Design the pin that joins a cross trainer's crank to its pedal bar. All distances run outward from the crank tube's outer face.

- The crank is a 40 x 20 x 2 mm steel box tube, lying from -20 to 0.
- A plastic disc turns with it, between 0 and 13 mm. The pin passes its 29.5 mm hole.
- The bar's bearing has two sintered bushes of 20 mm bore. With their flanges they reach from 67 to 143 mm.
- A wave washer, 28 mm outside and 1.5 mm high as fitted, goes between pin and inner flange.
- Outside, a 2 mm washer and an M10 x 1.25 lock nut, 11.4 mm high, retain the bearing. Leave 0.2 mm of end play.

The foot puts up to 800 N on the bearing's middle, at 105 mm. It always pushes down while the pin goes round, so bending reverses each turn, 3.3 million times. Annual need: 40,000.

Reversed bending at the crank settles this pin. There, 800 N x 105 mm gives 84 N·m. A 20 mm bar would see 107 MPa each way right at a weld, which is too much for millions of turns. At 28 mm the stress is 39 MPa, and the bar still passes the disc's hole.

The 28 mm body runs on to 65.5 mm, where its shoulder backs the wave washer over its full width. From there a 19.95 mm journal carries the bushes. The lever is now only 39.5 mm, so the stress is 41 MPa, about the same as at the weld.

The journal ends at 143.2 mm, which leaves the end play once the washer is tight against its shoulder. The M10 x 1.25 end is 16 mm long and takes washer and nut.

The pin is turned from S355 bar, which can be welded, and the journal is ground for the bushes. Its foot goes right through the crank tube, so it can be welded at both walls.

The part in CadQuery (millimetres):

```python
"""Crank pin. z runs outward from the cross trainer's middle; the crank tube's outer face is at z = 65."""

import cadquery as cq

TRACK = 170
PIN_D = 19.95
BUSH_FLANGE = 3
KNUCKLE_HUB = 70
END_PLAY = 0.2
WAVE_GAP = 1.5
CRANK_Y = 55
CRANK_ARM = (40, 20, 2)
CRANK_FACE = CRANK_Y + CRANK_ARM[1] / 2
PIN_FOOT, PIN_SHOULDER, PIN_THREAD = CRANK_FACE - CRANK_ARM[1], TRACK + KNUCKLE_HUB / 2 + BUSH_FLANGE + END_PLAY, 16
PIN_BODY, PIN_STEP = 28, TRACK - KNUCKLE_HUB / 2 - BUSH_FLANGE - WAVE_GAP


def turned(corners):
    """A profile of (radius, z) revolved about z."""
    return cq.Workplane("XZ").polyline(corners).close().revolve(360, (0, 0, 0), (0, 1, 0))


end = PIN_SHOULDER + PIN_THREAD

result = turned([(0, PIN_FOOT), (PIN_BODY / 2, PIN_FOOT), (PIN_BODY / 2, PIN_STEP), (PIN_D / 2, PIN_STEP), (PIN_D / 2, PIN_SHOULDER - 1), (PIN_D / 2 - 0.5, PIN_SHOULDER),
                 (5, PIN_SHOULDER), (5, end - 1), (4, end), (0, end)])
```
